The saddle carries a drill-sharpening head along a slide. Datum: the post's axis, at the level of the ways; y runs along the slide.

- **Slide base:** ways 80 wide, from y -43 to 130. Dovetail 12 high, 54 across its top if the corners were sharp, flanks at 60 degrees. The saddle moves from -20 to +25.
- **Gib:** 6 thick, measured level, on the -x side, set by M5 screws at y -20, 45 and 110.
- **Post:** diameter 30, foot at 42 up. Its 50 mm collar rests at 92 up. It must turn, then lock.
- **Swivel peg:** diameter 5, at x -19.5, standing up under the collar.
- **End plate:** on the front face at y -72; two M6 at x ±34, 18 up.
- **Travel stop:** an M8 screw on the post's axis, down into the base.

The head weighs about 8 kg, and a hand adds 47 N·m of tilt or twist. Abrasive dust. 300 a year.

Slide, socket and clamping lug belong in one piece, and that shape suits a sand casting in iron, which also runs well on a dovetail. Ways, socket and front are milled in three set-ups.

The body is 88 wide and runs from -72 to 148. At either end of the travel it still covers the base to within 2 mm, which keeps dust off the ways. The tilt lifts one dovetail flank with about 47 / 0.064 = 0.7 kN, little for iron.

The socket is 48 outside with 9 mm walls, and holds the post over 50 mm. One side is slit by a 125 mm saw, 2 wide, sunk from the top; at the bore the slit goes 35 deep. An M8 screw through the lug, 76 up, pinches it. The bore's floor is at 32, which leaves nearly 20 mm of thread for the stop screw. The peg's hole has only 2 mm of iron on each side, and that is the weak spot.

The part in FreeCAD (millimetres):

```python
"""Saddle."""

import FreeCAD as App
import Part
from FreeCAD import Vector
from math import cos, radians, sin, tan

SPOT_D = 14  # seat for a screw's head on a casting
PLAY = 0.04
STOCK = 2
DOVE_W = 54
DOVE_H = 12
DOVE_ANGLE = 60
GIB_T = 6
SADDLE_W, SADDLE_Y, SADDLE_H = 88, (-72, 148), 28
SOCKET_D, SOCKET_H, SOCKET_FLOOR, LUG_X, LUG_W, LUG_Z, CLAMP_X = 48, 92, 32, 42, 26, 60, 32
SLIT_W, SLIT_D, SLIT_X = 2, 125, 64
POST_D = 30
PEG_D = 5
PEG_R = 19.5
PEG_IN = 12
PITCH = {3: 0.5, 4: 0.7, 5: 0.8, 6: 1, 8: 1.25, 10: 1.5, 12: 1.75, 16: 2}
CLEAR = {3: 3.4, 4: 4.5, 5: 5.5, 6: 6.6, 8: 9, 10: 11, 12: 13.5}

SLIT_SEAT = Vector(SLIT_X, 0, SOCKET_H + 4)
PEG_SEAT = Vector(-PEG_R, 0, SOCKET_H)
END_SEATS = [Vector(x, SADDLE_Y[0], 18) for x in (-34, 34)]
GIB_SEATS = [Vector(-SADDLE_W / 2, y, DOVE_H / 2) for y in (-20, 45, 110)]
GIB_TIP = 16.5  # depth of the gib screws' tips
CLAMP_SEAT = Vector(CLAMP_X, -LUG_W / 2 + 2, (LUG_Z + SOCKET_H) / 2)

X, Y, Z = Vector(1, 0, 0), Vector(0, 1, 0), Vector(0, 0, 1)


def rounded(x, y, z, width, height, r):
    """A rounded rectangle with its low corner at (y, z)."""
    centres = [
        (y + width - r, z + r),
        (y + width - r, z + height - r),
        (y + r, z + height - r),
        (y + r, z + r),
    ]
    arcs = []
    for i, (cy, cz) in enumerate(centres):
        angles = [radians(90 * i + a) for a in (-90, -45, 0)]
        arcs.append([Vector(x, cy + r * cos(a), cz + r * sin(a)) for a in angles])
    edges = []
    for i, arc in enumerate(arcs):
        edges.append(Part.Arc(*arc).toShape())
        edges.append(Part.LineSegment(arc[2], arcs[(i + 1) % 4][0]).toShape())
    return Part.Wire(edges)


def drafted(y, z, width, height, r, length):
    """A rounded block from x = 0 to x = length, with one degree of draft."""
    d = length * tan(radians(1))
    return Part.makeLoft(
        [
            rounded(0, y, z, width, height, r),
            rounded(length, y + d, z + d, width - 2 * d, height - 2 * d, r - d),
        ],
        True,
        True,
    )


def polygon_face(points):
    return Part.Face(Part.makePolygon(points + points[:1]))


def tapped(seat, m, depth):
    """Blind threads, drilled three pitches deeper."""
    p = PITCH[m]
    core, floor = (m - p) / 2, depth + 3 * p
    outline = [(0, 0), (m / 2, 0), (m / 2, depth), (core, depth), (core, floor), (0, floor + 0.6 * core)]
    return polygon_face([seat + Vector(x, y, 0) for x, y in outline]).revolve(seat, Y, 360)


DOVE_RUN = 1 / tan(radians(DOVE_ANGLE))
DOVE_NECK = DOVE_W / 2 - DOVE_H * DOVE_RUN


def dovetail(left, right, z0, z1):
    """A section between two flanks, which lie at x = -left and x = right on the ways."""
    return [
        (-left - z0 * DOVE_RUN, z0),
        (right + z0 * DOVE_RUN, z0),
        (right + z1 * DOVE_RUN, z1),
        (-left - z1 * DOVE_RUN, z1),
    ]


def saddle_casting(stock):
    half = drafted(
        SADDLE_Y[0] - stock - 1,
        -stock - 1,
        SADDLE_Y[1] - SADDLE_Y[0] + stock + 1,
        SADDLE_H + stock + 1.5,
        3,
        SADDLE_W / 2,
    )
    base = half.fuse(half.mirror(Vector(0, 0, 0), X))
    r = SOCKET_D / 2
    outline = [
        (0, SADDLE_H - 1),
        (r + 5, SADDLE_H - 1),
        (r + 1.5, SADDLE_H + 2.5),
        (r, SADDLE_H + 7),
        (r, SOCKET_H + stock),
        (0, SOCKET_H + stock + 2),
    ]
    socket = polygon_face([Vector(x, 0, z) for x, z in outline]).revolve(Vector(0, 0, 0), Z, 360)
    lug = drafted(-(LUG_W + 1) / 2, LUG_Z, LUG_W + 1, SOCKET_H - LUG_Z + stock, 4, LUG_X)
    return base.fuse(socket).fuse(lug)


envelope = Part.makeBox(
    2 * SADDLE_W, 2 * SADDLE_Y[1] - SADDLE_Y[0], SOCKET_H, Vector(-SADDLE_W, SADDLE_Y[0], 0)
)
ways = polygon_face([
    Vector(x, -2 * SADDLE_Y[1], z)
    for x, z in dovetail(DOVE_NECK + GIB_T + PLAY, DOVE_NECK + PLAY, 0, DOVE_H + 0.5)
]).extrude(Y * (4 * SADDLE_Y[1]))
post = Part.makeCylinder(POST_D / 2, SOCKET_H - SOCKET_FLOOR, Vector(0, 0, SOCKET_FLOOR))
drain = Part.makeCylinder(4, SOCKET_FLOOR - DOVE_H, Vector(0, 0, DOVE_H))  # M8 thread for the stop screw, not a drain
slit = Part.makeCylinder(SLIT_D / 2, SLIT_W, SLIT_SEAT - Y * (SLIT_W / 2), Y)
peg = Part.makeCylinder(PEG_D / 2, PEG_IN, PEG_SEAT, -Z)
gib_screws = [Part.makeCylinder(2.5, GIB_TIP + 3, seat, X) for seat in GIB_SEATS]

saddle = saddle_casting(STOCK).common(envelope)
for tool in [
    ways,
    post,
    drain,
    slit,
    Part.makeCylinder(SPOT_D / 2, 4, CLAMP_SEAT, -Y),
    Part.makeCylinder(CLEAR[8] / 2, LUG_W / 2 - 2, CLAMP_SEAT, Y),
    Part.makeCylinder(4, LUG_W, CLAMP_SEAT, Y),
    peg,
] + gib_screws:
    saddle = saddle.cut(tool)
for seat in END_SEATS:
    saddle = saddle.cut(tapped(seat, 6, 14))

result = saddle.removeSplitter()
Part.show(result)
```
